The front end of a 40 mm square servo motor carries the shaft's front bearing and mounts the motor. Take the mounting face as zero. Ahead of it stands a 30 h7 pilot, 2.5 mm high, with the Ø8 shaft passing through. Two M4 screws with Ø7 heads and washers come from behind at opposite corners, on a 46 mm circle; at the other two corners, M3 tie screws come from behind and end 1.3 mm short of the face. The motor's frame meets the part 8 mm behind the face with a Ø34.6 bore. The bearing, 22 mm outside and 7 mm wide, has its rear side at 6.8 mm behind, and a wave spring 1 mm high pushes it rearward with 50 N. Winding insulation of Ø32.4 reaches to 7.7 mm behind. The bearing carries 120 N across, and the motor's peak torque is 0.95 N m. Volume: 10,000 a year.

Bosses, pockets and two stepped corners in one small part suit die casting at 10,000 a year, so this is A380 with 1 degree of draft outside. The seat, pilot, faces and rear spigot carry 0.3 to 0.8 mm of stock and are turned.

The two mounting corners are cut back to ears 5 mm thick, which leaves about 0.5 mm round the M4 heads. The other two stay 8 mm deep and give the tie screws 6.7 mm of thread.

A ring-shaped pocket runs up to 3 mm behind the face. It leaves a bearing boss with a wall of 2 to 2.3 mm, keeps the casting's walls alike and makes room for the insulation.

The Ø22 seat runs 1.2 mm into the pilot. The web left in front is 1.3 mm thick round a Ø15 hole, and the spring rests on it. A spigot 1.4 mm long centres the frame with 0.03 mm of play.

The model, in build123d:

```python
"""Front flange."""

import math
from build123d import *

EDGE = 0.3  # lead-in on bores, spigots and shaft ends
SLIP = 0.03  # play of a centring spigot, off the spigot
CLOSE = 0.02  # play of the motor's pilot, off the pilot
CLEARANCE = {2: 2.2, 2.5: 2.7, 3: 3.4, 4: 4.5}
BEARING_608 = (8, 22, 7)
GEAR_CORNER_D = 56
MOTOR_PILOT_D, MOTOR_PCD = 30, 46  # face of the 40 mm servo class
MOTOR_SQUARE = 40
MOTOR_CORNER_R = 1.5
NOTCH_AT, NOTCH_R, NOTCH_EDGE_R = 12.2, 4, 1.8  # the corner channels
MOUNT_CORNERS, TIE_CORNERS = (45, 225), (135, 315)
DRAFT, CORE_DRAFT, CAST_FILLET = 1, 3, 0.8
STOCK = 0.5  # on the machined faces of castings
FLANGE_L, FLANGE_EAR_T, MOTOR_PILOT_H = 8, 5, 2.5
FRONT_SEAT_TOP, FLANGE_HOLE_D = 1.2, 15
FLANGE_POCKET_D, FLANGE_BOSS_D, FLANGE_POCKET_Z = 32.4, 26.6, -3
FLANGE_SPIGOT_D, FLANGE_SPIGOT_BORE, FLANGE_SPIGOT_L = 34.6, 33, 1.4
WAVE_H = 1
FRONT_BEARING_Z = FRONT_SEAT_TOP - WAVE_H - BEARING_608[2]
FLANGE_BOSS_Z = FRONT_BEARING_Z
FLANGE_FRONT = [(MOTOR_PILOT_D - CLOSE, MOTOR_PILOT_H, EDGE), (MOTOR_PILOT_D - CLOSE, 0)]  # 30 h7
FLANGE_REAR = [(FLANGE_SPIGOT_D - SLIP, -FLANGE_L - FLANGE_SPIGOT_L, EDGE), (FLANGE_SPIGOT_D - SLIP, -FLANGE_L)]
FLANGE_BORE = [(BEARING_608[1], FLANGE_BOSS_Z, EDGE), (BEARING_608[1], FRONT_SEAT_TOP), (FLANGE_HOLE_D, FRONT_SEAT_TOP), (FLANGE_HOLE_D, MOTOR_PILOT_H)]


def polar(radius, angle):
    return radius * math.cos(math.radians(angle)), radius * math.sin(math.radians(angle))


def outside_profile(points):
    """The (diameter, z) corners of a shaft, with its chamfers written out."""
    return chamfered([(0, points[0][1]), *points, (0, points[-1][1])])[1:-1]


def bore_profile(points):
    """The (diameter, z) corners of a bore, with its chamfers written out."""
    return chamfered([(2 * GEAR_CORNER_D, points[0][1]), *points, (2 * GEAR_CORNER_D, points[-1][1])])[1:-1]


def chamfered(points):
    out = []
    for k, (d, z, *size) in enumerate(points):
        if not size:
            out.append((d, z))
            continue
        for near in (points[k - 1], points[k + 1]):
            way = Vector((near[0] - d) / 2, near[1] - z).normalized() * size[0]
            out.append((d + 2 * way.X, z + way.Y))
    return out


def half_section(corners):
    """The sketch of a closed (diameter, z) outline, to be revolved about z."""
    with BuildSketch(Plane.XZ) as section:
        Polygon(*[(d / 2, z) for d, z in corners], align=None)
    return section.sketch


def to_axis(corners):
    return half_section([(0, corners[0][1]), *corners, (0, corners[-1][1])])


def band(d0, d1, z0, z1):
    return half_section([(d0, z0), (d1, z0), (d1, z1), (d0, z1)])


def faced_off(profile, past):
    """All that a lathe takes off round a spigot and over its end; past is the way out, along z."""
    corners = outside_profile(profile)
    beyond = corners[0][1] + past
    return half_section([(0, beyond), (0, corners[0][1]), *corners, (2 * GEAR_CORNER_D, corners[-1][1]), (2 * GEAR_CORNER_D, beyond)])


def motor_corners(notched, square=MOTOR_SQUARE):
    """(x, y, radius) round the motor's square, with a channel at the corners named by their angle."""
    half, corners = square / 2, []
    for angle in (45, 135, 225, 315):
        own = [(half, NOTCH_AT, NOTCH_EDGE_R), (NOTCH_AT, NOTCH_AT, NOTCH_R), (NOTCH_AT, half, NOTCH_EDGE_R)] if angle in notched else [(half, half, MOTOR_CORNER_R)]
        for x, y, radius in own:
            spot = Vector(x, y).rotate(Axis.Z, angle - 45)
            corners.append((spot.X, spot.Y, radius))
    return corners


def rounded_outline(corners, z=0):
    """A polygon of (x, y, radius) corners."""
    with BuildSketch(Plane.XY.offset(z)) as outline:
        Polygon(*[c[:2] for c in corners], align=None)
        for x, y, radius in corners:
            fillet(outline.vertices().sort_by_distance((x, y, 0))[0], radius)
    return outline.sketch


def corner_relief(z):
    """The channel at the corner of 45 degrees, as a cutter that runs out past the square."""
    far = MOTOR_SQUARE
    with BuildSketch(Plane.XY.offset(z)) as relief:
        with Locations((far / 2 + NOTCH_AT / 2, far / 2 + NOTCH_AT / 2)):
            RectangleRounded(far - NOTCH_AT, far - NOTCH_AT, NOTCH_R)
    return relief.sketch


def level(edges, z):
    return edges.filter_by_position(Axis.Z, z - 0.01, z + 0.01).filter_by(lambda edge: edge.bounding_box().size.Z < 0.01)


def ring_of(d0, d1, z0, z1, draft):
    """A cast ring that tapers from z0 to z1."""
    lean = 2 * abs(z1 - z0) * math.tan(math.radians(draft))
    return half_section([(d0, z0), (d1, z0), (d1 - lean, z1), (d0 + lean if d0 else 0, z1)])


def relieve_corners(corners, floor_z, end_z):
    """Cores two corners out from floor_z to end_z, with draft."""
    with BuildPart() as reliefs:
        relief = extrude(corner_relief(floor_z), amount=abs(end_z - floor_z), dir=(0, 0, -1), taper=-DRAFT, mode=Mode.PRIVATE)
        with Locations(*[Rot(0, 0, angle - 45) for angle in corners]):
            add(relief)
    return reliefs.part


def flange_casting():
    rear, spigot_end = -FLANGE_L - STOCK, -FLANGE_L - FLANGE_SPIGOT_L - STOCK
    with BuildPart() as casting:
        extrude(rounded_outline(motor_corners(()), rear), amount=FLANGE_L + 2 * STOCK, taper=DRAFT)
        add(relieve_corners(MOUNT_CORNERS, -FLANGE_EAR_T, rear), mode=Mode.SUBTRACT)
        revolve(ring_of(0, MOTOR_PILOT_D + 3 * STOCK, STOCK, MOTOR_PILOT_H + STOCK, CORE_DRAFT), Axis.Z)
        revolve(ring_of(0, FLANGE_SPIGOT_D + 3 * STOCK, rear, spigot_end, CORE_DRAFT), Axis.Z)
        revolve(half_section([
            (0, spigot_end), (FLANGE_SPIGOT_BORE, spigot_end), (FLANGE_POCKET_D, FLANGE_POCKET_Z), (FLANGE_BOSS_D, FLANGE_POCKET_Z),
            (FLANGE_BOSS_D - 0.6, FLANGE_BOSS_Z - STOCK), (BEARING_608[1] - STOCK, FLANGE_BOSS_Z - STOCK),
            (BEARING_608[1] - 3 * STOCK, FRONT_SEAT_TOP - STOCK), (FLANGE_HOLE_D - 2 * STOCK, FRONT_SEAT_TOP - STOCK),
            (FLANGE_HOLE_D - 3 * STOCK, MOTOR_PILOT_H + STOCK), (0, MOTOR_PILOT_H + STOCK)]), Axis.Z, mode=Mode.SUBTRACT)
        fillet(level(casting.edges(), FLANGE_POCKET_Z), CAST_FILLET)
    return casting.part


with BuildPart() as flange:
    add(flange_casting())
    revolve(faced_off(FLANGE_FRONT, 1), Axis.Z, mode=Mode.SUBTRACT)
    revolve(faced_off(FLANGE_REAR, -1), Axis.Z, mode=Mode.SUBTRACT)
    revolve(band(0, FLANGE_BOSS_D + 1, -FLANGE_L - FLANGE_SPIGOT_L, FLANGE_BOSS_Z), Axis.Z, mode=Mode.SUBTRACT)
    revolve(to_axis(bore_profile(FLANGE_BORE)), Axis.Z, mode=Mode.SUBTRACT)
    with Locations(*[polar(MOTOR_PCD / 2, angle) for angle in MOUNT_CORNERS]):
        Hole(CLEARANCE[4] / 2)
    with Locations(*[polar(MOTOR_PCD / 2, angle) for angle in TIE_CORNERS]):
        Hole(3 / 2)

result = flange.part
```
